- Carries the middle phase from a breaker down to a motor starter: 60 A steady, 180 A for 20 s, 380 V.
- Datum: the M6 bolt at the starter, and the mounting plate's face behind it. The starter's copper tab has its rear face 80 mm off the plate. The bolt comes from the front, and the starter must lift off forward while this part stays.
- The breaker's M6 pad is 89 mm straight above, with its face 25 mm off the plate, in a recess 18 mm wide.
- Between them a control fuse's lead needs an M4 connection.
- At the breaker, the neighbouring phases' edges lie 17.5 mm from the centre line. Keep at least 5.5 mm of air.
- A fault of 17 kA peak pushes sideways with about 2.3 N per mm.
- 600 a year, indoors.

The two joints lie on one line but 55 mm apart in depth, so the piece is a flat copper bar with a single step. It passes behind the starter's tab; the starter can then come off forward.

The section is 15 x 3 mm. That fits the 18 mm recess and leaves 10 mm of air to each neighbour. What counts is the copper beside the holes: at the breaker's 6.6 mm hole 25 mm² is left, 2.4 A/mm² at 60 A.

The starter's joint needs an 8.7 mm hole for an M6 clinch nut, because no spanner reaches behind it. At 15 mm width only 19 mm² would remain there, so that end widens to 18 mm. An M4 clinch nut 20 mm below the breaker's screw takes the fuse lead.

The changing width calls for laser cutting from sheet. Two bends with a 3 mm inside radius make the 52 mm step, and tin keeps the joints bright.

CAD program (FreeCAD, mm):

```python
"""Line bar L2."""

import math
import FreeCAD as App
import Part
from FreeCAD import Vector

POLE = 45
BREAKER_Z = 822
BREAKER_POLE = 25
BREAKER_PAD_Y = 58
BREAKER_PAD_H = 25
BAR_T = 3
LINE_BAR_W = 15
LINE_PALM_W = 18
BAR_END = 10
LINE_STEP_Z, LINE_JOG = 695, (705, 735)  # the step toward the plate; the outer phases' side step from 45 to 25 pitch, which this middle bar lacks
LINE_TAP_Z = 744
STARTER_Z = 525
SINK_TOP = 50
MODULE_H = 30
TAB_H = SINK_TOP + MODULE_H  # underside of the tabs
BAR_H = TAB_H - BAR_T  # the bars lie behind the tabs, so that the starter lifts off them
LINE_BOLT_Y = 150
LINE_JOINT_Z = STARTER_Z + LINE_BOLT_Y
CLEAR = {2.5: 2.9, 3: 3.4, 4: 4.5, 5: 5.5, 6: 6.6, 8: 9}
CLINCH = {4: (5.4, 7.9, 2), 5: (6.4, 8.7, 2), 6: (8.7, 11, 4)}  # shank, body, high


def edges_at(shape, points):
    """The edges whose middles lie at the points."""
    return [e for e in shape.Edges if any(e.CenterOfMass.distanceToPoint(p) < 0.001 for p in points)]


def line_bar_body(phase):
    """From the starter's line tab up to the breaker's pad, which lies nearer the plate. Origin: on the axis of the starter's bolt, at the bar's rear face, 77 mm off the plate; y points up and z to the front."""
    step, end, low, high = (z - LINE_JOINT_Z for z in (LINE_STEP_Z, BREAKER_Z - BREAKER_PAD_Y + LINE_BAR_W / 2, *LINE_JOG))
    shift, half, drop = phase * (BREAKER_POLE - POLE), LINE_BAR_W / 2, BREAKER_PAD_H - BAR_H
    mitre, palm = half * math.tan(math.atan2(shift, high - low) / 2), LINE_PALM_W / 2

    # the folded sheet, seen from the side
    line = [Vector(0, -BAR_END, 0), Vector(0, step, 0), Vector(0, step, drop), Vector(0, end, drop)]
    other = [Vector(0, -BAR_END, BAR_T), Vector(0, step + BAR_T, BAR_T),
             Vector(0, step + BAR_T, drop + BAR_T), Vector(0, end, drop + BAR_T)]
    section = Part.Face(Part.makePolygon(line + other[::-1] + line[:1]))
    sheet = section.translated(Vector(-POLE, 0, 0)).extrude(Vector(2 * POLE, 0, 0))
    sheet = sheet.makeFillet(2 * BAR_T, edges_at(sheet, [other[1], line[2]]))  # outside of the bends
    sheet = sheet.makeFillet(BAR_T, edges_at(sheet, [line[1], other[2]]))  # inside of the bends

    # the outline, seen from the front
    points = [(palm, -BAR_END), (palm, BAR_END), (half, BAR_END + BAR_T), (half, low - mitre), (shift + half, high - mitre), (shift + half, end),
              (shift - half, end), (shift - half, high + mitre), (-half, low + mitre), (-half, BAR_END + BAR_T), (-palm, BAR_END), (-palm, -BAR_END)]
    outline = Part.Face(Part.makePolygon([Vector(x, y, -TAB_H) for x, y in points + points[:1]]))
    return sheet.common(outline.extrude(Vector(0, 0, 2 * TAB_H))).removeSplitter()


def hole(x, y, radius):
    """A cutter through the whole height of the bar."""
    return Part.makeCylinder(radius, 2 * TAB_H, Vector(x, y, -TAB_H))


phase = 0

shift = phase * (BREAKER_POLE - POLE)
bar = line_bar_body(phase)
bar = bar.cut(hole(0, 0, CLINCH[6][0] / 2))  # a clinch nut for the joint
bar = bar.cut(hole(shift, BREAKER_Z - BREAKER_PAD_Y - LINE_JOINT_Z, CLEAR[6] / 2))
bar = bar.cut(hole(shift, LINE_TAP_Z - LINE_JOINT_Z, CLINCH[4][0] / 2))  # a clinch nut for the fuse's lead

result = bar
Part.show(result)
```
